Each end of a tension spring hooks onto a post, one on a swinging arm and one on a fixed wall, to take weight off a sweeper's brush. The arm's outer face stands 9 mm further out than the wall's, yet both hooks must lie in one plane; the spring is 13 mm across, of 1.4 mm wire, and pulls with 25 N, and each seat offers an M5 thread that ends 4 to 5 mm below its face. At two posts a robot, 40 are made a year.

Two different posts would be the plain answer to the 9 mm step, but one will do if its groove is off centre. The post is 25 mm long and the groove lies 8 mm from one end, so 17 from the other. Fitted one way round on the arm and the other way on the wall, both grooves come into the same plane.

At 8 mm the spring's 6.5 mm radius clears the arm by 1.5 mm. The groove is 2 mm wide and 1 deep, which holds the 1.4 mm hook sideways and lets it turn as the arm swings.

A 5.5 mm bore lets an M5 × 30 screw pass right through, with 5 mm left for the thread. The outside is 10 mm, which leaves 1.25 mm of wall under the groove around the screw. It is turned from free-cutting bar, parted off and zinc plated.

The model, in build123d:

```python
"""Spring post."""

from build123d import *

ON_FACE = (Align.CENTER, Align.CENTER, Align.MIN)
CLEAR = {3: 3.4, 4: 4.5, 5: 5.5, 6: 6.6, 8: 9}
POST_D, POST_L, POST_GROOVE_D, POST_GROOVE_W, POST_GROOVE_AT = 10, 25, 8, 2, 8


def barrel(diameter, start, end, mode=Mode.ADD):
    """A cylinder on the Z axis between two heights."""
    with Locations((0, 0, min(start, end))):
        Cylinder(diameter / 2, abs(end - start), align=ON_FACE, mode=mode)


with BuildPart() as post:
    barrel(POST_D, 0, POST_L)
    barrel(POST_D, POST_GROOVE_AT - POST_GROOVE_W / 2, POST_GROOVE_AT + POST_GROOVE_W / 2, Mode.SUBTRACT)
    barrel(POST_GROOVE_D, 0, POST_L)
    Hole(CLEAR[5] / 2)

result = post.part
```
